One of these holds each end of a hard steel pin on which two gears of a small servo turn. The pin is 2.285 mm across and enters at least 1.9 mm, its last 0.2 mm chamfered; it may creep round and presses sideways with up to 450 N when the servo stalls. Each bush sits in an aluminium seat, 4.0 mm across and 1.8 mm deep, and a gear's end face runs against it, which must stay 0.2 mm clear of the aluminium. Grease is put in once, at assembly. At two per servo, 10,000 are needed a year.

A hard pin and a rubbing gear face would wear the aluminium, so phosphor bronze goes between them. The bush is a plain ring, turned from bar.

It is 2 mm long in a 1.8 mm seat, and the 0.2 mm that stands proud is the gear's thrust face. The outside is 4.03 mm, a press of 0.03 mm, with a 0.15 mm chamfer on the end that enters first.

Pressing closes the bore, so a sizing pin opens it again to 2.3 mm. That leaves 0.015 mm of play: the pin slides in by hand and hardly tilts.

After the chamfers, about 1.55 mm of pin bears in the bore. At 450 N this is 450 / (2.285 × 1.55) = 127 MPa. That is high for bronze, and acceptable only because the pin barely turns and stall lasts moments.

The part in build123d (millimetres):

```python
"""Pin bush."""

from collections import namedtuple
from build123d import *

LEAD_IN = 0.3  # default of seat(), not used here: the bore's mouth gets BUSH_CHAMFER
Bush = namedtuple("Bush", "bore seat_d")
PIN_BUSH = Bush(2.3, 4)
BUSH_L = 2
BUSH_GRIP = 0.03
BUSH_CHAMFER = 0.15
UP = (Align.CENTER, Align.CENTER, Align.MIN)


def seat(x, z, d, depth, way, lead_in=LEAD_IN):
    """A round seat on the centre plane with a chamfered mouth at z, going up (way 1) or down (-1)."""
    with BuildPart() as hollow:
        with Locations(Plane((x, 0, z), z_dir=(0, 0, way))):
            Cylinder(d / 2, depth, align=UP)
            Cone(d / 2 + lead_in, d / 2, lead_in, align=UP)
    return hollow.part


bush = PIN_BUSH

with BuildPart() as part:
    Cylinder((bush.seat_d + BUSH_GRIP) / 2, BUSH_L, align=UP)
    chamfer(part.edges().group_by(Axis.Z)[-1], BUSH_CHAMFER)
    add(seat(0, 0, bush.bore, BUSH_L, 1, BUSH_CHAMFER), mode=Mode.SUBTRACT)

result = part.part
```
